- Stiffens the deck of a grapple's frame below the slewing ring and leads the ring's load into the frame's two side faces.
- Datum: the underside of the 15 mm deck, on the frame's middle plane. The side faces' inner surfaces are 225 mm to each side.
- A seat ring, 23 mm thick, lies on the deck above the middle of the part.
- Load: the ring tilts with up to 90 kN m; two of these parts, 260 mm to each side of the ring's axis, share it with the frame's sloping ends.
- Moving parts below: a cylinder 115 mm across, whose top comes within 63 mm of the deck. Pin ends reach 194 mm from the middle plane, between about 90 and 200 mm below the deck, and swing right up to the part. Two 350 bar hoses, 28 mm across and 76 mm from the middle plane, start 26 mm below the deck and loop down beside the cylinder with a radius of 135 mm. As the grapple closes, the loop rolls about 69 mm outward, under one of the two parts.
- Everything around is welded steel. 600 a year.

The rib may be deep only where nothing moves, so it is an arch. In the middle it is 48 mm deep, which leaves 15 mm above the cylinder. Deck and seat ring act with it there, 48 + 15 + 23 = 86 mm in all. The stress under the full tilting load depends on how much the sloping ends take, and has to be tested.

The hoses have less room than the cylinder. With the grapple closed, their loop passes less than 4 mm below the arch's inner edge, and a hose that springs up will chafe there. Before the frame goes to work, the elbows from which they start must be turned 15° downward, which lowers the loop at the arch by more than 20 mm.

At the ends two legs run down 130 mm, so that the load enters the side faces through a long weld. Each leg is 27 mm wide and ends 198 mm from the middle plane, 4 mm farther out than the pins reach. The arch's corners have a radius of 70 mm, because the bending turns from beam to leg there.

It is cut from 20 mm S355, 450 mm long to fit between the faces. A flat plate on edge needs no bending or machining.

The model, in build123d:

```python
"""Deck rib. Carries the slewing ring's load across to the face plates; the cylinder passes under its arch."""

from build123d import *

WINDOW_Y = 198
FACE_Y, FACE_T = 245, 20
DECK_RIB_T = 20
DECK_RIB_H = 48
DECK_RIB_END_H = 130
DECK_RIB_R = 70

half = FACE_Y - FACE_T
with BuildPart() as rib:
    with BuildSketch():
        Rectangle(2 * half, DECK_RIB_END_H, align=(Align.CENTER, Align.MAX))
        with Locations((0, -DECK_RIB_H)):
            RectangleRounded(2 * WINDOW_Y, 2 * DECK_RIB_END_H, DECK_RIB_R, align=(Align.CENTER, Align.MAX), mode=Mode.SUBTRACT)
    extrude(amount=DECK_RIB_T)

result = rib.part
```
